A screw feeder's impeller has four aluminium vanes that lift M3 screws out of a round steel trough. The vanes stop well short of the trough, and screws would slip through or jam there. Design the piece that closes this gap on one vane yet yields if a screw catches.

Measure from the impeller's axis: x outward along the vane, y in the direction of turning. The vane's leading face is at y = 18 mm and its outer end at x = 64 mm. A rebate in that face runs from x = 56 mm to the outer end, with its floor at y = 15 mm. It is 100 mm long, open at one end and closed by the impeller's disc at the other. The trough's inside radius is 72 mm.

The impeller turns at about 24 rpm, reverses after a jam, and can push with 27 N at the edge. The screws carry some oil. Yearly need: 480.

A rigid edge close to the trough would trap a screw, so this is a rubber strip. NBR withstands the oil on the screws. A plain rectangle can be laser cut from 3 mm sheet without a mould, which suits 480 a year.

The thickness fills the rebate, so the strip lies flush with the leading face and screws find no step. It is 100 mm long, like the rebate, and 13 mm wide: 8 mm is glued to the vane and 5 mm stands free to bend.

Its outer edge is at x = 69 mm. The leading corner therefore runs at √(69² + 18²) = 71.3 mm, which leaves 0.7 mm to the trough, too little for a 3 mm shank. The glue must hold the strip in both directions. In reverse, 27 N spread along the edge acts 9 mm from the middle of the 8 mm wide joint, which gives 0.03 + 0.23 = 0.26 MPa at the joint's outer edge. In forward running the same load presses that edge into the rebate but levers the inner one up, with 0.23 − 0.03 = 0.2 MPa. A single caught screw loads a shorter length harder, so the bond must be tested.

CAD program (CadQuery, mm):

```python
"""Wiper."""

import cadquery as cq

VANE_L = 100
VANE_LEAD = 18
WIPER_R, WIPER_T = (56, 69), 3

result = (
    cq.Workplane("XY", origin=(WIPER_R[0], VANE_LEAD - WIPER_T, 0))
    .box(WIPER_R[1] - WIPER_R[0], WIPER_T, VANE_L, centered=False)
)
```
